A small wiper clears salt from the round window of a lidar, and this part links its motor to its blade. The motor's upright shaft is 6 mm, with a flat 0.5 mm deep, and can give 3 N m at its peak. A leaf spring, 12 mm wide and 0.8 mm thick, carries the blade and presses it down with 3 N. The spring lies 14 mm above the glass, is held by two M3 x 8 screws 15 and 25 mm from the shaft's axis, and bends downwards from 45 mm on. The blade begins at 32 mm and is 6 mm high. The wiper sweeps 94° in sun and spray. Twenty a year.

The spring does the flexing, so this part should be short, stiff and easy to take off. It is cut by laser from 8 mm plate of 5052-H32, which fills the height between the blade's back and the spring. It is then tumbled, drilled, reamed and tapped. The M3 threads need holes of 2.5 mm, too narrow for the laser in 8 mm plate, and the set screw's hole lies crosswise, so all three are drilled.

The hub is 22 mm across. That leaves 8 mm of wall for an M4 set screw, twice its diameter, which bears on the shaft's flat. The screw's flat point is 2.5 mm across, narrower than the shaft's flat. At 3 N m the flat pushes on the point's edge, 1.25 mm off the middle, with 3 / 0.00125 = 2.4 kN.

The tongue is 12 mm wide like the spring, and has two M3 threads. It ends 31 mm from the axis, just before the blade begins and well before the spring's bend, so the blade can rise and tilt freely.

CAD program (FreeCAD, mm):

```python
"""Wiper arm, about the shaft's axis. z = 0 is its underside, 6 mm above the glass."""

import math
import FreeCAD as App
import Part
from FreeCAD import Vector

WIPER_ARM_T = 8
WIPER_HUB = 22
LEAF = (12, 0.8)
LEAF_SCREWS = (15, 25)
WIPER_SHAFT = 6


def pierce(shape, points, d):
    """Holes through the arm's thickness."""
    holes = [Part.makeCylinder(d / 2, WIPER_ARM_T + 2, Vector(x, y, -1)) for x, y in points]
    return shape.cut(holes)


# The round hub runs into a round-ended bar
hub_r = WIPER_HUB / 2
bar_r = LEAF[0] / 2
end_x = LEAF_SCREWS[1]
neck_x = math.sqrt(hub_r**2 - bar_r**2)

hub_top = Vector(neck_x, bar_r, 0)
hub_bottom = Vector(neck_x, -bar_r, 0)
end_bottom = Vector(end_x, -bar_r, 0)
end_top = Vector(end_x, bar_r, 0)

outline = Part.Wire([
    Part.Arc(hub_top, Vector(-hub_r, 0, 0), hub_bottom).toShape(),
    Part.LineSegment(hub_bottom, end_bottom).toShape(),
    Part.Arc(end_bottom, Vector(end_x + bar_r, 0, 0), end_top).toShape(),
    Part.LineSegment(end_top, hub_top).toShape(),
])
part = Part.Face(outline).extrude(Vector(0, 0, WIPER_ARM_T))

part = pierce(part, [(0, 0)], WIPER_SHAFT)
part = pierce(part, [(x, 0) for x in LEAF_SCREWS], 3)

# The set screw's hole starts 1 mm outside the hub and ends in the shaft's bore
WIPER_SET_SCREW = Vector(-WIPER_HUB / 2 - 1, 0, WIPER_ARM_T / 2)
part = part.cut(Part.makeCylinder(4 / 2, WIPER_HUB / 2 + 1, WIPER_SET_SCREW, Vector(1, 0, 0)))

result = part
Part.show(result)
```
